Inside a robot's forearm, a servo's mounting ear has to be tied to the far side wall. The gap from ear to wall is 38.5 mm, and the tie also sets the forearm's width.

Two ties sit side by side, on centres 10 mm apart. Each axis is 4 mm from the end of the servo's case, which runs alongside. From the ear's side an M3 screw reaches 6.5 mm into the tie. From the wall's side another reaches 5 mm in. Each is tightened to about 500 N. The wall has to come off if a servo is replaced. Four a year, two per arm.

A column with a thread in each end does the whole job, so I saw it from round 6061 bar, face both ends square and to length on the lathe, drill each 2.5 mm wide and 11 mm deep, and tap it M3. No other shaping is needed.

The servo's case limits the diameter. With the axis 4 mm from it, a 6 mm bar leaves 1 mm of air, and 4 mm between the two ties. Around the thread the end face still has 21 mm², so 500 N presses on it with 24 MPa, far below the alloy's yield.

The length is the gap itself, 38.5 mm. Each thread is 9 mm deep, so neither screw reaches its end before it clamps. The middle stays solid. Aluminium threads stand being undone for a servo change better than plastic ones would.

CAD program (build123d, mm):

```python
"""Elbow spacer."""

from functools import cache
from build123d import *

SHELL_T = 1
SPACER_L = 10
POST_THREAD = 9
EAR_T = 2.5
FOREARM_W = 53
ELBOW_SPACER_D = 6  # tapped at both ends, from the elbow servo's ear to the inner wall
ELBOW_SPACER_L = FOREARM_W - 2 * SHELL_T - SPACER_L - EAR_T
UP = (Align.CENTER, Align.CENTER, Align.MIN)
DOWN = (Align.CENTER, Align.CENTER, Align.MAX)


def tapped_bar(d, length):
    with BuildPart() as bar:
        Cylinder(d / 2, length, align=UP)
        with Locations((0, 0, length), Rot(180, 0, 0)):
            Cylinder(3 / 2, POST_THREAD, align=DOWN, mode=Mode.SUBTRACT)  # M3
            Cylinder(2.5 / 2, POST_THREAD + 2, align=DOWN, mode=Mode.SUBTRACT)
    return bar.part


@cache
def make_elbow_spacer():
    return tapped_bar(ELBOW_SPACER_D, ELBOW_SPACER_L)


result = make_elbow_spacer()
```
